A rib is needed at each side of the fuselage cut-out in a drone's centre wing, to hold the two thin skins in shape. That makes 300 a year.

Datum: y aft from the aircraft's nose, z from the wing's chord plane, in mm. The leading edge is at y 442, the trailing edge at 746. The upper skin's outside is at z 17 (y 463), 27 (y 524), 27 (y 556), 24 (y 603) and 9 (y 700); the lower at -8 (y 473), -9 (y 556), -8 (y 601) and -4 (y 700). Skins are 0.5 thick.

The spar is a carbon box, 30 along y and 24 high, centred at y 556, z 7.5. A cross web ends against the rib at y 472 to 473.5. Power and servo leads cross at y 598 to 626, z 3 to 12. The air load is about 20 N upward.

With only 20 N to carry, weight and fit decide. The rib is 1.5 mm phenolic laminate, laser-cut, so the curve that shapes the skins comes straight from the drawing.

Its outline stays 0.65 inside the skins' outer faces: the skin and a 0.15 glue gap. It starts 13 behind the leading edge and stops 18 ahead of the trailing edge, where the section gets too thin to be useful.

A notch, open at the bottom and 30.2 wide, lets the rib drop over the spar from above, with no need to thread it along the box. About 7 mm of laminate remain over the spar and join the front to the rear.

Three windows lighten it, with rims of nearly 3 mm. The front one starts at y 479.5, behind the cross web. The middle one, y 580 to 634, passes all the leads.

CAD program (CadQuery, mm):

```python
"""Centre rib A, lying flat: the solid's x is the brief's y, its y is the brief's z, and its thickness runs along z."""

import math
import cadquery as cq

SIDES = (1, -1)
PLATE = 1.5
SEAM = 0.085  # half the glue line between two rims
BOND = 0.15
TUBE_PLAY = 0.2
UPPER = (((0.003, 0.045), (0.13, 0.112)), 0.165)
LOWER = (((0.002, 0.024), (0.07, 0.036)), 0.05)
SKIN = 0.5
EDGE = 1.5
CORE_NOSE = 13
CENTRE = (0, 620, 428, 486, 746, 748)  # x0, x1, lead0, lead1, trail0, trail1
SPAR_Y, SPAR_Z = 556, 7.5
CENTRE_SPAR = (30, 24)
BOX_RADIUS = 2.5
ROOT_RIB_NOSE = 473.5


def bezier(points, t):
    n = len(points) - 1
    return sum(math.comb(n, k) * t ** k * (1 - t) ** (n - k) * p for k, p in enumerate(points))


def inset(points, wall):
    """The points of the Bezier curve that runs a wall further to the right."""
    outer, last = [complex(*p) for p in points], len(points) - 1
    tangents = [bezier([b - a for a, b in zip(outer, outer[1:])], k / last) for k in range(last + 1)]
    shifts = [0j] * len(points)
    for k, tangent in list(enumerate(tangents)) * 12:
        normal = -1j * tangent / abs(tangent)
        shifts[k] += normal * (wall - (bezier(shifts, k / last) / normal).real)
    return [((p + s).real, (p + s).imag) for p, s in zip(outer, shifts)]


def edges_at(panel, x):
    x0, x1, lead0, lead1, trail0, trail1 = panel
    t = (x - x0) / (x1 - x0)
    return lead0 + t * (lead1 - lead0), trail0 + t * (trail1 - trail0)


def profile(up, lead, trail, wall=0.0, rim=SEAM):
    """Half a section: five points of its curve and the end of its flank."""
    (nose, slope), chord = UPPER if up > 0 else LOWER, trail - lead
    points = [(0, 0), *((u * chord, v * chord) for u, v in nose), *((u * chord, EDGE + slope * chord * (1 - u)) for u in (0.38, 0.72, 1))]
    if wall:
        points = [*inset(points[:5], wall), (chord - wall, EDGE + slope * wall - wall * math.hypot(1, slope))]
    return [(lead + u, up * (v if k > 0 else rim)) for k, (u, v) in enumerate(points)]


def surface_z(panel, x, y, up=1):
    points = profile(up, *edges_at(panel, x))
    curve = [[bezier([p[j] for p in points[:5]], k / 200) for j in (0, 1)] for k in range(201)] + [points[5]]
    k = next(i for i, p in enumerate(curve) if p[0] > y)
    (y0, z0), (y1, z1) = curve[k - 1], curve[k]
    return z0 + (z1 - z0) * (y - y0) / (y1 - y0)


def whole_section(lead, trail, wall):
    """Both halves of a section, as thick as the plate."""
    top, bottom = (profile(up, lead, trail, wall, 0) for up in SIDES)
    return (
        cq.Workplane("XY")
        .bezier(top[:5])
        .lineTo(*top[5])
        .lineTo(*bottom[5])
        .lineTo(*bottom[4])
        .bezier(bottom[4::-1])
        .close()
        .extrude(PLATE)
    )


def window(panel, x, y0, y1, web=3, radius=1.5):
    depth = web + SKIN
    corners = [(y, surface_z(panel, x, y, up) - up * depth) for y, up in ((y0, -1), (y1, -1), (y1, 1), (y0, 1))]
    return cq.Workplane("XY").polyline(corners).close().extrude(PLATE).edges("|Z").fillet(radius)


def spar_seat(under=0):
    """Round the box; under: how much further it opens downward."""
    return (
        cq.Workplane("XY", origin=(SPAR_Y, SPAR_Z - under / 2, 0))
        .rect(CENTRE_SPAR[0] + TUBE_PLAY, CENTRE_SPAR[1] + TUBE_PLAY + under)
        .extrude(PLATE)
        .edges("|Z")
        .fillet(BOX_RADIUS)
    )


SPAR_FRONT = SPAR_Y - CENTRE_SPAR[0] / 2

x = 149.5
lead = edges_at(CENTRE, x + PLATE / 2)[0]
trail = edges_at(CENTRE, x - PLATE / 2)[1]
front, end = lead + CORE_NOSE, trail - 18

strip = cq.Workplane("XY").box(end - front, 70, PLATE, centered=False).translate((front, -30, 0))

result = (
    whole_section(lead, trail, SKIN + BOND)
    .intersect(strip)
    .cut(spar_seat(20))
    .cut(window(CENTRE, x, max(edges_at(CENTRE, x)[0] + 24, ROOT_RIB_NOSE + 6), SPAR_FRONT - 6))
    .cut(window(CENTRE, x, 580, 634))
    .cut(window(CENTRE, x, 640, 672))
)
```
